A stepping calibration drum in a satellite's radiometer is heavy on one side, by about 1,700 g mm, and must be balanced so that launch shaking does not turn it. The weight sits on the drum's flat floor, centred opposite the heavy side. From the drum's axis, the surrounding wall has an inner radius of 70, and another drum of radius 54 spins inside. The free sector is 60° to each side, up to 40 above the floor. One is needed.

Mass counts most at a large radius, so the piece is a ring sector tucked against the drum's wall: outer radius 69.9, inner radius 56. That leaves 2 mm to the spinning drum.

In stainless steel, 29° of arc and 8 mm of height weigh 28 g, with the centre of mass at radius 62.5. The product is about 1,750 g mm, close to the 1,700 asked for. Aluminium of the same plan would have to stand 23 high.

The sector is cut by laser from 8 mm plate in one pass, passivated, and bonded to floor and wall. It has no holes: the curved edge finds its radius against the wall, and a little filing at the ends trims the balance.

The part in FreeCAD (millimetres):

```python
"""Counterweight. Brings the drum's centre of mass onto its axis, so that the stepper's detent holds it through launch."""

import FreeCAD as App
import Part
from FreeCAD import Vector

COUNTERWEIGHT = (56, 29, 8)


def sleeve(r0, r1, z0, z1, arc=360):
    base, axis = Vector(0, 0, z0), Vector(0, 0, 1)
    outside = Part.makeCylinder(r1, z1 - z0, base, axis, arc)
    return outside.cut(Part.makeCylinder(r0, z1 - z0, base, axis, arc))


inner, arc, thickness = COUNTERWEIGHT
weight = sleeve(inner, 69.9, 0, thickness, arc)
weight = weight.rotated(Vector(0, 0, 0), Vector(0, 0, 1), -arc / 2)

result = weight
Part.show(result)
```
